Base of the wheel drive in a toy robot's left foot: it sets the motor, three gears and the wheel's axle to each other.

- Datum: the motor's axis at its front face. Positions are (back, up) in mm; "out" is away from the body.
- Motor: can 20.1 mm across, 15.1 mm over flats that face fore and aft, boss 6.1 mm. It lies on the body's side, where a post of the foot shell keeps it in from behind with 0.15 mm of play.
- Gear pins, 2 x 18 mm steel: (10.5, 0), (20.2, −2.6), (30.0, −0.9). Gears start 2.8, 6.5 and 10.2 mm out; their 30-tooth wheels are 15.7 mm over the tips.
- Axle: 2.5 mm, at (38.9, −4.1). Its wheel, 26 mm across, turns on the body's side and starts 0.4 mm from the datum.
- A cover closes the drive from outside, with screw posts at (20.9, 10.5) and (−12.7, 0.4).
- Foot shell: 5.4 mm posts at (41.9, 17.4) and (−22.1, −5.1).
- Load: 6 N between the last gears, 10 N on the wheel.
- 100,000 a year.

Gear centres matter most, so one moulding holds every axis. A 2 mm ABS plate carries the motor in a cup 7 mm deep, whose walls thin from 1.4 mm at its floor to 1.2 mm at the rim. The can's flats stop it turning, and its face rests on the plate.

The steel pins are pressed into 1.97 mm holes with about 4 mm of grip, more than the plate's thickness. The second and third therefore stand in 4.2 mm posts, which also set the height of their gears. The first gear runs too low for a tall post, so its hole goes down into a boss on the motor's side.

With pins about 10 mm apart, a wheel 15.7 mm over its tips would brush the next post. Those posts are hollowed to leave 0.3 mm round the teeth.

The axle runs in a 2.58 mm hole. Two ears slip over the foot's posts with 5.8 mm holes, and two short ribs place the cover before it is screwed.

Everything points along the pull, so a two-plate mould is enough.

The part in CadQuery (millimetres):

```python
"""Left gear plate.

x is back, y up and z out, from the ankle's pivot. The datum, the motor's axis at its front face, lies at (-11.93, -29.9, 4).
"""

import math
import cadquery as cq

DRAFT = 0.035
RIB_DRAFT = 0.011
RUN = 0.08
CLEAR = 2.9
BOSS = 5.4


def both(half):
    """A symmetric outline from its right half, listed upward."""
    return list(half) + [(-x, y) for x, y in half[::-1]]


def inset(outline, depth):
    """The outline with each side moved in by depth."""
    points, moved = [cq.Vector(*p) for p in outline], []
    for before, p, after in zip(points[-1:] + points, points, points[1:] + points[:1]):
        m, n = (cq.Vector(-d.y, d.x).normalized() for d in (p - before, after - p))
        moved.append((p + (m + n) * (depth / (1 + m.dot(n)))).toTuple()[:2])
    return moved


def oblong(x0, x1, y0, y1):
    return [(x0, y0), (x1, y0), (x1, y1), (x0, y1)]


def rounded(outline, z, shares):
    """The outline at height z with parabolic corners, which take up these shares of each side's two ends."""
    points = [cq.Vector(x, y, z) for x, y in outline]
    edges = []
    for i, share in enumerate(shares):
        j, k = (i + 1) % len(points), (i + 2) % len(points)
        p, q, r = points[i], points[j], points[k]
        end = q + (p - q) * share
        if share < 0.5:
            edges.append(cq.Edge.makeLine(p + (q - p) * share, end))
        edges.append(cq.Edge.makeBezier([end, q, q + (r - q) * shares[j]]))
    return cq.Wire.assembleEdges(edges)


def plateau(outline, z0, z1, radius=0.0, slope=DRAFT):
    """A drafted pad on an outline, from z0 to z1; it narrows toward z1 by slope."""
    top = inset(outline, slope * abs(z1 - z0))
    if radius:
        shares = []
        for i in range(len(outline)):
            j = (i + 1) % len(outline)
            share = radius / max(math.dist(ring[i], ring[j]) for ring in (outline, top))
            shares.append(0.5 if share > 0.45 else share)
        wires = [rounded(outline, z0, shares), rounded(top, z1, shares)]
    else:
        wires = [
            cq.Wire.makePolygon([cq.Vector(x, y, z) for x, y in ring], close=True)
            for ring, z in ((outline, z0), (top, z1))
        ]
    return cq.Workplane(obj=cq.Solid.makeLoft(wires, True))


def post(at, d, z0, z1, slope=RIB_DRAFT):
    """A round post of diameter d at z0, which narrows toward z1."""
    high = abs(z1 - z0)
    cone = cq.Solid.makeCone(d / 2, d / 2 - slope * high, high, cq.Vector(*at, z0), cq.Vector(0, 0, math.copysign(1, z1 - z0)))
    return cq.Workplane(obj=cone)


def turned(profile, at):
    """A body of revolution about z from (radius, height) points."""
    return cq.Workplane("XZ").polyline(profile).close().revolve(360, (0, 0), (0, 1)).translate((*at, 0))


def stadium(a, b, wide):
    """The corners of a slot from a to b; rounded by half its width, they give its round ends."""
    a, b = cq.Vector(*a), cq.Vector(*b)
    along = (b - a).normalized() * (wide / 2)
    across = cq.Vector(-along.y, along.x)
    return [p.toTuple()[:2] for p in (a - along - across, b + along - across, b + along + across, a - along + across)]


def shifted(point, by):
    return point[0] + by[0], point[1] + by[1]


def swung(point, angle):
    """A point of the plane, turned about the origin."""
    c, s = math.cos(math.radians(angle)), math.sin(math.radians(angle))
    return point[0] * c - point[1] * s, point[0] * s + point[1] * c


MODULE = 0.5
PROFILE_SHIFT = 0.3
MOTOR_TEETH = 12
WHEEL_TEETH = 30
PINION_TEETH = 10
AXLE_TEETH = 28
GEAR_LONG = 7.4
GEAR_STEP = 3.7
PIN_D = 2
PIN_GRIP = 4
TIP_ROOM = 0.3  # between a wheel's teeth and the next gear's post
MOTOR_D = 20.1
MOTOR_FLATS = 15.1
MOTOR_BOSS = 6.1
PRESS = 0.03


def pin_seat(at, mouth, floor):
    """The hole that a gear pin is pressed into, down to its floor. Above the grip it has draft, and guides the pin."""
    r, grip = (PIN_D - PRESS) / 2, min(floor + PIN_GRIP, mouth - 0.5)
    wide = r + RIB_DRAFT * (mouth - grip)
    return turned([(0, floor), (r, floor), (r, grip), (wide, mouth - 0.3), (wide + 0.35, mouth + 0.05), (0, mouth + 0.05)], at)


def tip_relief(at, seat):
    """The room round a wheel that rests on seat, which is taken out of the next gear's post."""
    tips = MODULE * (WHEEL_TEETH + 2 * (1 - PROFILE_SHIFT))
    return post(at, tips + 2 * TIP_ROOM, seat - TIP_ROOM, seat + GEAR_LONG, -RIB_DRAFT)


def centres(teeth_a, teeth_b):
    return MODULE * (teeth_a + teeth_b) / 2


ANKLE_HIGH = 47
TYRE_D = 26
AXLE = (27, TYRE_D / 2 - ANKLE_HIGH)
AXLE_D = 2.5
THIRD = shifted(AXLE, swung((centres(AXLE_TEETH, PINION_TEETH), 0), 160))
SECOND = shifted(THIRD, swung((centres(WHEEL_TEETH, PINION_TEETH), 0), 190))
FIRST = shifted(SECOND, swung((centres(WHEEL_TEETH, PINION_TEETH), 0), 165))
FOOT_MOTOR = shifted(FIRST, (-centres(WHEEL_TEETH, MOTOR_TEETH), 0))
PLATE_AT = 4
PLATE_THICK = 2
CUP_DEEP = 7
PLATE_TOP = PLATE_AT + PLATE_THICK
FOOT_GEARS = [(at, PLATE_TOP + 0.8 + k * GEAR_STEP) for k, at in enumerate((FIRST, SECOND, THIRD))]
COVER = [(-28, -33), (-18, -42.6), (22, -43.2), (32, -43.2), (36.8, -38), (36.8, -29), (24, -20.4), (14, -15.4), (4, -15.4), (-2, -19.4), (-20, -19.4), (-28, -26)]
COVER_SCREWS = [(9, -19.4), (-24.6, -29.5)]
PLATE_EARS = [(30, -12.5), (-34, -35)]
FOOT_PINS = [(FIRST, 1), (SECOND, PLATE_AT + 1), (THIRD, PLATE_AT + 1)]  # each is pressed into the plate down to this level


def motor_outline(play):
    """The can's section with its flats toward x, drawn as an octagon."""
    a, b = MOTOR_FLATS / 2 + play, MOTOR_D / 2 + play
    return [shifted(FOOT_MOTOR, p) for p in both([(0.37 * b, -b), (a, -0.67 * b), (a, 0.67 * b), (0.37 * b, b)])]


def make_left_gear_plate():
    faces = [(at, low - 0.25) for at, low in FOOT_GEARS]
    stems = [post(at, 4.2, PLATE_TOP - 0.5, z) for at, z in faces]
    stems[1:] = [stem.cut(tip_relief(*before)) for stem, before in zip(stems[1:], faces)]

    plate = plateau(inset(COVER, -0.1), PLATE_TOP, PLATE_AT, 2.5)
    for ear, root in zip(PLATE_EARS, ((24, -23), (-24, -32))):
        plate = plate.union(plateau(stadium(ear, root, 9), PLATE_TOP, PLATE_AT, 4.5))

    # the motor's cup
    plate = plate.union(plateau(motor_outline(1.48), PLATE_TOP, PLATE_AT - CUP_DEEP, slope=RIB_DRAFT))
    tall = 30
    plate = plate.cut(plateau(inset(motor_outline(0.08), -RIB_DRAFT * tall), PLATE_AT - tall, PLATE_AT, slope=RIB_DRAFT))

    for stem in stems + [post(FIRST, 4.4, PLATE_AT + 0.5, FOOT_PINS[0][1] - 1)]:
        plate = plate.union(stem)
    for x, y in ((-14, -22.1), (-14, -41.1)):  # locate the cover
        plate = plate.union(plateau(oblong(x, x + 5, y, y + 1.1), PLATE_TOP - 0.5, PLATE_TOP + 1.5))

    for (at, z), (_, low) in zip(FOOT_GEARS, FOOT_PINS):
        plate = plate.cut(pin_seat(at, z - 0.25, low))

    # the axle's hole, with a lead-in
    r = (AXLE_D + RUN) / 2
    top = PLATE_TOP + 0.05
    plate = plate.cut(turned([(0, top), (r + 0.35, top), (r, PLATE_TOP - 0.3), (r, PLATE_TOP - 3), (0, PLATE_TOP - 3)], AXLE))

    for places, d in (([FOOT_MOTOR], MOTOR_BOSS + 0.1), (COVER_SCREWS, CLEAR), (PLATE_EARS, BOSS + 0.4)):
        plate = plate.cut(cq.Workplane("XY").pushPoints(places).circle(d / 2).extrude(60, both=True))
    return plate


result = make_left_gear_plate()
```
